The electronics of a small boat sit in a watertight box between two rails: a hood above, a trunk below, and between them the plate asked for here. It carries the box on the rails. Twenty a year.

Positions are X from the centreline and Y from the rails' front ends:
- Rails: 40 mm wide, centred at X ±132, with M6 bolts at Y 15 and 228.
- Hood: 230 × 160 mm outside, Y 36 to 196, welded on top.
- Trunk: 194 × 218 mm outside, Y 14 to 232, welded underneath. Both have 2 mm walls.
- A tray with battery and controls, 3 kg, hangs inside from four M6 points at X ±82, Y 27 and 202. Part of its heat must leave through them.
- Cables and panel sockets must pass between trunk and hood.
- The next module begins at Y 254.
- Rain, spray and salt water outside.

One flat plate does this, laser-cut from 3 mm 5052, which welds well and stands up to salt water. It measures 304 × 246 mm: flush with the rails' outer sides, and 8 mm short of the next module.

The opening between hood and trunk is as large as the two walls allow, 184 × 148 mm. It leaves a ledge 3 mm wide inside the trunk's sides and 4 mm inside the hood's front and back, so neither weld runs at a cut edge. Its corners are cut off at 22 mm and rounded.

Water must find no way in. The only other holes are the four of 6.6 mm for the rail bolts, and these lie outside the trunk. The tray's four points get weld studs, which need no holes. They land on solid plate, 15 mm in front of the opening and 12 mm behind it, and aluminium carries the tray's heat from there into the open air.

The part in CadQuery (millimetres):

```python
"""Deck."""

import cadquery as cq

SIDES = (1, -1)  # port, starboard
CLEAR = {3: 3.4, 4: 4.5, 5: 5.5, 6: 6.6}
SHEET = 3  # the plate's thickness
TUBE = 40
RAIL_X = 132
DECK_W = 2 * RAIL_X + TUBE
DECK_BOLT_Y = (15, 228)
DECK_L = 246
HOOD_Y = 116
HATCH_W, HATCH_L, HATCH_CORNER = 184, 148, 22  # opening in the deck

hatch = (
    cq.Workplane("XY")
    .center(0, HOOD_Y)
    .rect(HATCH_W, HATCH_L)
    .extrude(SHEET)
    .edges("|Z")
    .chamfer(HATCH_CORNER)
    .edges("|Z")
    .fillet(6)
)

deck = (
    cq.Workplane("XY")
    .box(DECK_W, DECK_L, SHEET, centered=(True, False, False))
    .edges("|Z")
    .fillet(2)
    .cut(hatch)
    .faces(">Z")
    .workplane(origin=(0, 0, SHEET))
    .pushPoints([(s * RAIL_X, y) for s in SIDES for y in DECK_BOLT_Y])
    .hole(CLEAR[6])
)

result = deck
```
